A compound gear is needed for the middle of a small servo's reduction. It spins freely, at 920 rpm, on a 1.3 mm stainless shaft that itself turns slowly with the output. With the wheel's underside as z = 0, its 42 teeth are driven by a 9-tooth acetal pinion (module 0.2, 22.5°, shift +0.35) that ends at z = 0.9. Its 11 teeth drive a 29-tooth wheel (module 0.25, 22.5°, shift -0.07) from z = 1.2 to 2.7. Both centres are 5.1 mm. It rests over a fixed saddle at z = -0.05, and a washer lies above at z = 2.9. Side walls stand 4.6 mm from the axis. At stall the small teeth carry 7 N, in either direction, in grease. Quantity: 100,000 a year.

Seven newtons on module 0.25 teeth call for more strength than plain nylon has, so the gear is moulded in 30% glass-filled nylon, wheel and pinion together.

The 42-tooth wheel is 8.66 mm over its tips, which leaves about 0.3 mm to the side walls. It is 0.9 mm thick and ends level with the pinion that drives it. The 11-tooth pinion rises to 2.85 mm, past the 29-tooth wheel, and leaves 0.05 mm of end play under the washer.

Module 0.25 with 11 and 29 teeth gives 5.0 mm centres. A shift of +0.5 on this pinion opens them to the 5.1 mm required and thickens its teeth as well.

The bore is 1.33 mm, for 0.03 mm of play. Three wells under the wheel sink the gate stubs, so that they touch nothing below, and a bevel at the pinion's top eases the next wheel on.

CAD program (build123d, mm):

```python
"""Second gear."""

import math
from build123d import *

HIGH_SEAM = 14.4
LEAD_IN = 0.3
LIP = 0.5
WELL_DEPTH = 0.5
DECK_TOP = HIGH_SEAM - LIP
WELL_FLOOR = DECK_TOP - WELL_DEPTH
RUN_PLAY = 0.03
END_PLAY = 0.05
WHEEL_GAP = 0.3  # between wheels that overlap: their end play takes 0.2 of it at most, and their tilt 0.09
STAGES = ((0.2, 8, 41, 0.8), (0.2, 9, 42, 0.9), (0.25, 11, 29, 1.5), (0.3, 8, 26, 2.4))
TOOTH_FORMS = ((20, 0.45, -0.45), (22.5, 0.35, -0.35), (22.5, 0.5, -0.07), (25, 0.4, -0.4))  # pressure angle, shift of pinion and wheel
FLANK_DEPTHS = ((0.85, 0.75), (0.85, 0.75), (0.9, 0.75), (0.85, 0.7))  # in modules, for pinion and wheel; a full round root lies below
BACKLASH, ADDENDUM = 0.1, (0.9, 1.0)  # in modules; the addendum for pinion and wheel
TOOTH_LEAD_IN = 0.15  # on the pinions' upper ends
GATE_RING, GATE_WELL_D, GATE_WELL_DEPTH = 2.2, 1.1, 0.25  # three wells under each idle gear sink the stubs of its gates
PAD_HEIGHT = 0.2
WASHER_THICK = 0.1
FIRST_Z = WELL_FLOOR + PAD_HEIGHT + END_PLAY
WHEEL_Z = [FIRST_Z + sum(s[3] + WHEEL_GAP for s in STAGES[:k]) for k in range(4)]  # underside of each wheel
SHAFT_D = 1.3
UP = (Align.CENTER, Align.CENTER, Align.MIN)


def polar(r, degrees):
    return r * math.cos(math.radians(degrees)), r * math.sin(math.radians(degrees))


def level(z):
    return Plane.XY.offset(z)


def bore(d, depth, lead_in):
    """A cutter for a hole from z = 0 upward, with a lead-in at its mouth."""
    with BuildPart() as cutter:
        with BuildSketch(Plane.XZ):
            Polygon((0, 0), (d / 2 + lead_in / 2, 0), (d / 2, lead_in), (d / 2, depth), (0, depth), align=None)
        revolve(axis=Axis.Z)
    return cutter.part


def tip_radius(stage, wheel):
    return STAGES[stage][0] * (STAGES[stage][1 + wheel] / 2 + ADDENDUM[wheel] + TOOTH_FORMS[stage][1 + wheel])


def teeth(stage, wheel):
    """The involute outline of a stage's wheel or pinion, with a tooth on +x. Each root is one arc, tangent to both flanks."""
    module, count = STAGES[stage][0], STAGES[stage][1 + wheel]
    alpha, shift = math.radians(TOOTH_FORMS[stage][0]), TOOTH_FORMS[stage][1 + wheel]
    pitch_r, step = module * count / 2, 360 / count
    base_r, foot_r, tip_r = pitch_r * math.cos(alpha), pitch_r - module * (FLANK_DEPTHS[stage][wheel] - shift), tip_radius(stage, wheel)
    thickness, start_r = math.pi / 2 + 2 * shift * math.tan(alpha) - BACKLASH / 2, max(base_r, foot_r)
    flank = []
    for k in range(5):
        r = start_r + (tip_r - start_r) * (k / 4) ** 1.5
        roll = math.acos(base_r / r)
        flank.append((r, math.degrees(thickness / count + math.tan(alpha) - alpha - math.tan(roll) + roll)))
    rising, falling, foot = [polar(r, -a) for r, a in flank], [polar(r, a) for r, a in flank[::-1]], flank[0][1]
    with BuildLine() as tooth:
        Spline(rising)
        ThreePointArc(rising[-1], (tip_r, 0), falling[0])
        Spline(falling)
        if foot_r < base_r:  # radial below the base circle, clear of the wheel's tips
            Line(polar(foot_r, -foot), rising[0])
            Line(falling[-1], polar(foot_r, foot))
        TangentArc(polar(foot_r, foot), polar(foot_r, step - foot), tangent=polar(-1, foot - math.degrees(math.acos(base_r / start_r))))
    with BuildSketch() as outline:
        make_face([edge.rotate(Axis.Z, k * step) for k in range(count) for edge in tooth.edges()])
    return outline.sketch


def pinion_in_mesh(stage):
    """A stage's pinion with a tooth toward its wheel: on -x for the third, on +x for the others."""
    with BuildSketch() as outline:
        add(teeth(stage, wheel=False), rotation=180 if stage == 2 else 0)
    return outline.sketch


def wheel_in_mesh(stage):
    """A stage's wheel with a gap toward its pinion: on +x for the third, on -x for the others."""
    with BuildSketch() as outline:
        add(teeth(stage, wheel=True), rotation=(0 if stage == 2 else 180) + 180 / STAGES[stage][2])
    return outline.sketch


stage = 1
height = WHEEL_Z[3] - WASHER_THICK - END_PLAY - WHEEL_Z[1]
axle = SHAFT_D

face = STAGES[stage][3]
with BuildPart() as gear:
    extrude(wheel_in_mesh(stage), face)
    extrude(level(face) * pinion_in_mesh(stage + 1), height - face)
    with BuildSketch(Plane.XZ):  # the pinion's teeth lead the next wheel into mesh
        tip = tip_radius(stage + 1, wheel=False)
        Polygon((tip - TOOTH_LEAD_IN, height), (tip + TOOTH_LEAD_IN, height - 2 * TOOTH_LEAD_IN), (tip + TOOTH_LEAD_IN, height), align=None)
    revolve(axis=Axis.Z, mode=Mode.SUBTRACT)
    add(bore(axle + RUN_PLAY, height, LEAD_IN), mode=Mode.SUBTRACT)
    with PolarLocations(GATE_RING, 3):
        Cone(GATE_WELL_D / 2, (GATE_WELL_D - GATE_WELL_DEPTH) / 2, GATE_WELL_DEPTH, align=UP, mode=Mode.SUBTRACT)

result = gear.part
```
